At the end of a slide's base, this part carries the hand-turned screw that moves the saddle, and takes its thrust both ways: up to 500 N when an operator turns it hard against a stop. Measured from the table and the slide's centre line, the base's end face has two M5 threads 22 mm to each side and two 4 mm dowels 9 mm to each side, standing out 6 mm, all 9 mm up. The screw's axis is 26 mm up; its 8 mm journal runs in a bush of 10 mm outside diameter and 8 mm length, and its collar and knob stand 9.1 mm apart with this part between them. Yearly need: 200.

Collar and knob run against the two faces, 9.1 mm apart, so the plate is 9 mm thick and leaves 0.1 mm of end play.

The thrust acts 17 mm above the screws: 500 x 17 = 8.5 N m. Counting only the metal between the holes at that height, about 32 mm wide, the stress is 20 MPa. C45 flat bar, 60 mm wide, is ample.

The plate is milled. Dowel holes and the 10 mm bush seat are cut in one set-up from the face that bears on the base, because their spacing decides whether the screw lines up with its nut. The dowel holes are 4.05 mm, so the plate slips on and off by hand, and they stay blind at 6.5 mm.

The M5 heads sink 5.4 mm into counterbores. The lower edge stays 1 mm off the table, so the plate seats on the base alone. The top corners are rounded to 10 mm.

The model, in OpenSCAD:

```openscad
// Cross plate, lying on the face that bears on the base: x runs from the slide's centre line, y up from the table, z out from the base.

$fn = 96;

CLEAR = 5.5;  // M5
COUNTERBORE = 10;
LEAD_IN = 0.3;
FLANGE_T = 9;
CROSS_SCREW_Z = 26;
PLATE_T = 9;
PLATE_SCREWS = [-22, 22];  // from the slide's centre line
PLATE_DOWELS = [-9, 9];
PLATE_SINK = 5.4;
DOWEL_SEAT = 6.5;
DOWEL_SLIP_D = 4.05;  // the plate slips over its dowels
CROSS_PLATE_W = 60;
CROSS_PLATE_Z0 = 1;
CROSS_PLATE_Z1 = 38;
CROSS_PLATE_R = 10;
BUSH_D = 10;
eps = 0.01;

// The cutters go down from z = 0.
module drilled(d, depth) {
    translate([0, 0, -depth])
        cylinder(d = d, h = depth + eps);
}

// A hole with a lead-in.
module seat(d, depth) {
    drilled(d, depth);
    translate([0, 0, -LEAD_IN])
        cylinder(r1 = d / 2, r2 = d / 2 + LEAD_IN + eps, h = LEAD_IN + eps);
}

module counterbored(sink, depth) {
    drilled(COUNTERBORE, sink);
    drilled(CLEAR, depth);
}

module cross_plate() {
    hull() {
        translate([-CROSS_PLATE_W / 2, CROSS_PLATE_Z0])
            square([CROSS_PLATE_W, CROSS_PLATE_Z1 - CROSS_PLATE_R - CROSS_PLATE_Z0]);
        for (side = [-1, 1])
            translate([side * (CROSS_PLATE_W / 2 - CROSS_PLATE_R), CROSS_PLATE_Z1 - CROSS_PLATE_R])
                circle(r = CROSS_PLATE_R);
    }
}

module bearing_plate_holes(screws_at, bush_at) {
    for (x = PLATE_SCREWS)
        translate([x, screws_at, PLATE_T])
            counterbored(PLATE_SINK, PLATE_T + eps);
    for (x = PLATE_DOWELS)
        translate([x, screws_at, 0])
            rotate([180, 0, 0])
                seat(DOWEL_SLIP_D, DOWEL_SEAT);
    translate([0, bush_at, PLATE_T])
        seat(BUSH_D, PLATE_T + eps);
}

difference() {
    linear_extrude(PLATE_T)
        cross_plate();
    bearing_plate_holes(FLANGE_T, CROSS_SCREW_Z);
}
```
